Between a robot's torso and each arm sits the first joint's drive. This part holds the drive out from the torso. Datum: the torso's machined side face, heights outward.

- Torso: a bore of 184 mm, and twelve M6 threads on a 222 mm circle.
- Drive: a 190 mm flange seated at height 21, a 164 mm body passing inward, and eighteen M6 × 60 screws on a 180 mm circle that reach 10 mm past the seat.
- The arm's first link turns in front of it. Its end face, 208 mm across, begins at height 64.5.
- A 6 mm gauge laid across the gap must show the joint's zero. The link's notch for it is 2.5 mm deep, with its floor 101.5 mm from the axis. At zero it faces the robot's back, midway between two of the torso's threads.
- Torque to 1,070 N m. Bending to 1,450 N m when the arm brakes.
- The screws to the torso are tightened from outside.
- Two a robot, 300 a year.

What is asked is a stepped ring with a heavy inner end and a thin sleeve. Cut from solid, most of the metal would become chips. I cast it in ductile iron in sand, then turn it from both ends, so that spigot and drive seat run true.

A flange of 236 × 9 mm lies on the torso, with a 6 mm spigot in its bore. Twelve M6 screws at about 15 kN grip with 12 × 15 × 0.15 × 0.111 = 3.0 kN m, nearly three times the peak torque. Bending adds 4 × 1,450 / (12 × 0.222) = 2.2 kN to the worst screw, well under its preload.

Behind the drive's seat the metal is 27 mm deep, so the threads stay blind. In front, a sleeve with a 7 mm wall surrounds the gear and ends at 63.5 mm, which leaves 1 mm to the link. Its outside is 206 mm, so a driver passes beside it to the flange screws. A notch in its rim takes the gauge. It is 1.5 mm deep, since this rim's radius is 1 mm smaller than the link's, and so both floors lie 101.5 mm from the axis. With the link's depth of 2.5 mm, a straight round gauge that lies in the link's notch would stand 1 mm off this one's floor, and the joint could be about 0.2° off zero either way.

The part in build123d (millimetres):

```python
"""Shoulder ring."""

from math import cos, dist, radians, sin, tan
from types import SimpleNamespace as Sizes
from build123d import *

SHOULDER_OUT = 385
SEAM_GAP = 1
PITCH = {2: 0.4, 2.5: 0.45, 3: 0.5, 4: 0.7, 5: 0.8, 6: 1, 8: 1.25, 12: 1.75, 16: 2}
CLEAR = {2: 2.4, 2.5: 2.9, 3: 3.4, 4: 4.5, 5: 5.5, 6: 6.6, 8: 9, 16: 18}
LEAD_IN = 0.5
WIDE_SLIP = 0.12
DRIVES = dict(
    large=Sizes(gear=45, od=190, flange=12, body=164, ring=38, length=49, output=152, teeth=114, plug=20, pilot=3, web=12, seat_depth=24,
                bolts=(180, 6, 18, 60), out_bolts=(140, 8, 12, 25), dowel=20, wave_bolts=(64, 4, 4, 20), shaft=60, bore=50, collar=76, tube=(47, 43), bearing=(78, 10), seal=(72, 8), hub=88,
                nose=55, nose_seal=(63, 5), carrier=92, press=0.09, stator=(150, 112, 19, 7), shrink=0.1, air_gap=0.5, yoke=98, key=(5, 3), clip=(57, 2), shim=75, brake=(154, 26),
                torque=6.8, watts=2000, amps=7, brake_torque=10, brake_watts=20, socket=("Mini-Fit 2x2", 11), wire="AWG18"),
    medium=Sizes(gear=32, od=142, flange=10, body=119, ring=29, length=38, output=110, teeth=82, plug=15, pilot=2.5, web=9, seat_depth=20,
                 bolts=(132, 5, 12, 50), out_bolts=(100, 5, 16, 18), dowel=16, wave_bolts=(44, 3, 4, 12), shaft=40, bore=33, collar=52, tube=(31, 28), bearing=(52, 7), seal=(47, 4), hub=58,
                 nose=37, nose_seal=(47, 4), carrier=66, press=0.08, stator=(110, 77, 16, 5), shrink=0.09, air_gap=0.4, yoke=66, key=(4, 2), clip=(37.5, 1.75), shim=50, brake=(113, 20),
                 torque=2.9, watts=900, amps=3.5, brake_torque=5, brake_watts=14, socket=("Micro-Fit 2x2", 8), wire="AWG20"),
    small=Sizes(gear=25, od=110, flange=8, body=93, ring=22, length=29, output=85, teeth=62, plug=11, pilot=2, web=7, seat_depth=16,
                bolts=(102, 4, 12, 40), out_bolts=(77, 4, 16, 14), dowel=12, wave_bolts=(35, 3, 4, 8), shaft=30, bore=24, collar=43, tube=(22.5, 19.5), bearing=(42, 7), seal=(37, 4), hub=47,
                nose=28, nose_seal=(35, 4), carrier=50, press=0.07, stator=(86, 62, 13, 4.5), shrink=0.08, air_gap=0.4, yoke=54, key=(3, 1.8), clip=(28.6, 1.5), shim=42, brake=(88, 16),
                torque=1.4, watts=450, amps=1.8, brake_torque=2.5, brake_watts=10, socket=("Micro-Fit 2x2", 8), wire="AWG22"),
)
FRAME_WEB = 4
BOARD_POST = 1
BOARD_THICK = 1.6
CAP_WALL = 2
TUBE_COLLAR = 1.5
COLLAR_GAP = 1.5
CODE_RING, READ_GAP, DISC_THICK = (4, 14, 0.5), 2.4, 1  # the code ring's radii over the shaft's, and its thickness; its distance from the board; the disc that carries it
for d in DRIVES.values():
    d.face = d.flange + d.length
    d.floor = d.flange - FRAME_WEB
    d.stack_top = d.floor - 1 - d.stator[3]
    d.stack_end = d.stack_top - d.stator[2]
    d.hub_end, d.hub_top = d.stack_end + 6, d.flange + d.bearing[1]
    d.plug_seat = d.face - 1.5 - d.plug
    d.plug_floor = d.plug_seat + d.plug - 7
    d.nose_seal_at = d.plug_floor + d.wave_bolts[1] + 1
    d.nose_top = d.nose_seal_at + d.nose_seal[1]
    d.tube_seat = d.nose_top + COLLAR_GAP + TUBE_COLLAR
    d.brake_top = d.stack_end - d.stator[3] - 1
    d.brake_end = d.brake_top - d.brake[1]
    d.yoke_end, d.clip_at = d.brake_top + 2, d.brake_top - 6
    d.board_at = d.brake_end - BOARD_POST
    d.shaft_end = round(d.board_at - BOARD_THICK - READ_GAP - CODE_RING[2] - DISC_THICK, 1)
    d.back = d.shaft_end - 1 - CAP_WALL
    d.board_y = -(d.shaft / 2 + 6)
    d.socket_r = d.stator[0] / 2 - 2.5 - d.socket[1] / 2
    d.cap_screws = [(side * (d.brake[0] / 2 - 5), 0) for side in (1, -1)]
LINKS = dict(
    shoulder=Sizes(title="Shoulder link", metal="ductile iron", plan=(101, 85, 159, 12), waist=70, seam=-24.5, under=-17, rim=53, wall=8,
                   drum=((216, 103), (217, 104), (232.5, 104)), nose=(134, 50, 150, 14, 20), dome=(52, 2.0, 14), screws=7,
                   bend=("L", "output", -25.5), roll=("S", "output", 276), post=(53, 20), empty=60, grease=9),
    upper_root=Sizes(title="Upper arm root", metal="ductile iron", plan=(123, 74, 153, 20), waist=0, seam=25.5, under=38, rim=100, wall=7,
                     drum=((212, 84), (218, 87), (254.5, 87)), nose=(118, 38, 148, 20, 18), dome=(35, 2.7, 100), screws=11,
                     bend=("L", "frame", 25.5), roll=("E", "frame", 240), post=(90, 45)),
    upper=Sizes(title="Upper arm", metal="ductile iron", plan=(82, 70, 201, 14), waist=110, seam=-9.5, under=-2, rim=68, wall=6,
                drum=((215, 86), (216, 87), (234.5, 87)), nose=(112, 24, 160, 4, 16), dome=(29, 2.3, 66), screws=9,
                bend=("U", "frame", -9.5), roll=("E", "output", 250), post=(67, 45), empty=90),
    fore_root=Sizes(title="Forearm root", metal="aluminium A356", plan=(82, 63, 205, 14), waist=130, seam=10.5, under=14, rim=75, wall=6,
                    drum=((222, 70), (227, 73), (243.5, 73)), nose=(116, 20, 178, 3, 12), dome=(29, 2.1, 120), screws=9,
                    bend=("U", "output", 9.5), roll=("R", "frame", 234), post=(62, 12), crotch=4),
    fore=Sizes(title="Forearm", metal="aluminium A356", plan=(64, 50, 142, 12), waist=70, seam=-9.5, under=-4, rim=52, wall=5,
               drum=((156, 64), (160, 67), (175.5, 67)), nose=(92, 22, 116, 22, 12), dome=(28, 2.2, 46), screws=7,
               bend=("B", "frame", -9.5), roll=("R", "output", 186), post=(52, 45), empty=90),
    wrist=Sizes(title="Wrist housing", metal="aluminium A356", plan=(64, 60, 86, 12), waist=0, seam=10.5, under=13, rim=60, wall=5,
                drum=((133, 64), (135, 66), (149, 66), (151, 60), (168, 60)), nose=(68, 30, 82, 2, 12), dome=(27, 2.2, 44), screws=5,
                bend=("B", "output", 9.5), roll=("T", "frame", 130)),
)
ZERO_MARK = Sizes(wide=6, deep=2.5, long=6)  # the notch in the rim, for the 6 mm gauge that shows the joint's zero; its depth counts from the link's rim, 1 mm outside the ring's
DRUM_HALF = 88
RING_FLANGE, RING_SPIGOT, RING_BOLTS = (236, 9), (184, 6), (222, 6, 12, 20)


def polar(radius, angle):
    return radius * cos(radians(angle)), radius * sin(radians(angle))


def circle_of(diameter, count, start=None):
    """Places on a bolt circle; it straddles the X axis unless start is given."""
    return [polar(diameter / 2, (180 / count if start is None else start) + 360 * k / count) for k in range(count)]


def corners(points):
    """Corners (u, v), (u, v, radius) or (u, v, -chamfer), with each chamfer worked out as two corners."""
    out = []
    for before, point, after in zip([points[-1], *points], points, [*points[1:], points[0]]):
        if len(point) == 3 and point[2] < 0:
            out += [tuple(p - point[2] * (q - p) / dist(point[:2], other[:2]) for p, q in zip(point[:2], other)) for other in (before, after)]
        else:
            out.append(point)
    return out


def polygon(points):
    points = corners(points)
    with BuildSketch(mode=Mode.PRIVATE) as sketch:
        with BuildLine():
            Polyline(*[p[:2] for p in points], close=True)
        make_face()
        for u, v, radius in [p for p in points if len(p) == 3]:
            fillet(sketch.vertices().sort_by_distance((u, v, 0))[0], radius)
    face = sketch.sketch.face()
    return face if face.normal_at().Z > 0 else -face


def bar(length, width):
    with BuildSketch(mode=Mode.PRIVATE) as sketch:
        with Locations((0, length / 2)):
            SlotCenterToCenter(length, width, rotation=90)
    return sketch.sketch.face()


def section(profile):
    """The half section (radius, height) of a turned piece."""
    return Plane.XZ * polygon(profile)


def turned(profile, axis=Axis.Z):
    plane = Plane.XZ if axis == Axis.Z else Plane((0, 0, 0), x_dir=(0, 0, 1), z_dir=(0, 1, 0))
    return Solid.revolve(plane * polygon(profile), 360, axis)


def prism(face, start, end, plane=Plane.XY):
    return Solid.extrude(plane.offset(start) * face, plane.z_dir * (end - start))


def tap_drill(thread, depth):
    """The drill's diameter and full depth for a blind thread."""
    return round((thread - PITCH[thread]) * 20) / 20, depth + 2 * PITCH[thread]


def holes(kind, size, places, depth, top=0):
    """A pattern of holes that start at top: "tap", "blind" and "pin" (reamed) are blind; "drill", "ream" and "thread" go through; "sink" is a flat counterbore."""
    return Sizes(kind=kind, size=size, places=places, depth=depth, top=top)


def hole_cutters(plane, *patterns):
    out = []
    for h in patterns:
        end = [(0, -h.depth)]
        if h.kind in ("tap", "pin"):
            drill, deep = tap_drill(h.size, h.depth) if h.kind == "tap" else (round(h.size - 0.2, 1), h.depth + 1)
            end = [(drill / 2, -h.depth), (drill / 2, -deep), (0, -deep - drill / 2 * tan(radians(20)))]
        if h.kind == "blind":
            end = [(0, -h.depth - h.size / 2 * tan(radians(20)))]
        cutter = turned([(0, 0.2), (h.size / 2, 0.2), (h.size / 2, -h.depth), *end])
        out += [plane.location * Pos(*place, h.top) * cutter for place in h.places]
    return out


def zero_mark(radius, angle=0, length=ZERO_MARK.long):
    """The cutter for a notch in a rim whose face is z = 0."""
    return Rot(0, 0, angle - 90) * Pos(0, radius - ZERO_MARK.deep + ZERO_MARK.wide / 2) * prism(bar(12, ZERO_MARK.wide), -length, 0.2)


RING_SEAT, RING_END = SHOULDER_OUT - LINKS["shoulder"].roll[2] - DRUM_HALF, SHOULDER_OUT - LINKS["shoulder"].drum[-1][0] - SEAM_GAP - DRUM_HALF


def ring_profile():
    d, drum = DRIVES["large"], LINKS["shoulder"].drum[0][1]
    spigot = (RING_SPIGOT[0] - WIDE_SLIP) / 2
    return [(d.body / 2, -RING_SPIGOT[1], -LEAD_IN), (spigot, -RING_SPIGOT[1], -1), (spigot, 0), (RING_FLANGE[0] / 2, 0, -LEAD_IN), (RING_FLANGE[0] / 2, RING_FLANGE[1], -1),
            (drum, RING_FLANGE[1], -1), (drum, RING_END, -1), (d.od / 2 + 1, RING_END, -LEAD_IN), (d.od / 2 + 1, RING_SEAT), (d.body / 2, RING_SEAT, -LEAD_IN)]


def ring_holes():
    d = DRIVES["large"]
    return [holes("drill", CLEAR[RING_BOLTS[1]], circle_of(RING_BOLTS[0], RING_BOLTS[2]), RING_FLANGE[1] + 0.2, RING_FLANGE[1]),
            holes("tap", d.bolts[1], circle_of(d.bolts[0], d.bolts[2]), d.bolts[3] - d.flange - d.ring + 2, RING_SEAT)]


with BuildPart() as ring:
    revolve(section(ring_profile()))
    add(hole_cutters(Plane.XY, *ring_holes()), mode=Mode.SUBTRACT)
    add(Pos(0, 0, RING_END) * zero_mark(LINKS["shoulder"].drum[-1][1]), mode=Mode.SUBTRACT)  # its floor is level with that of the link's notch

result = ring.part
```
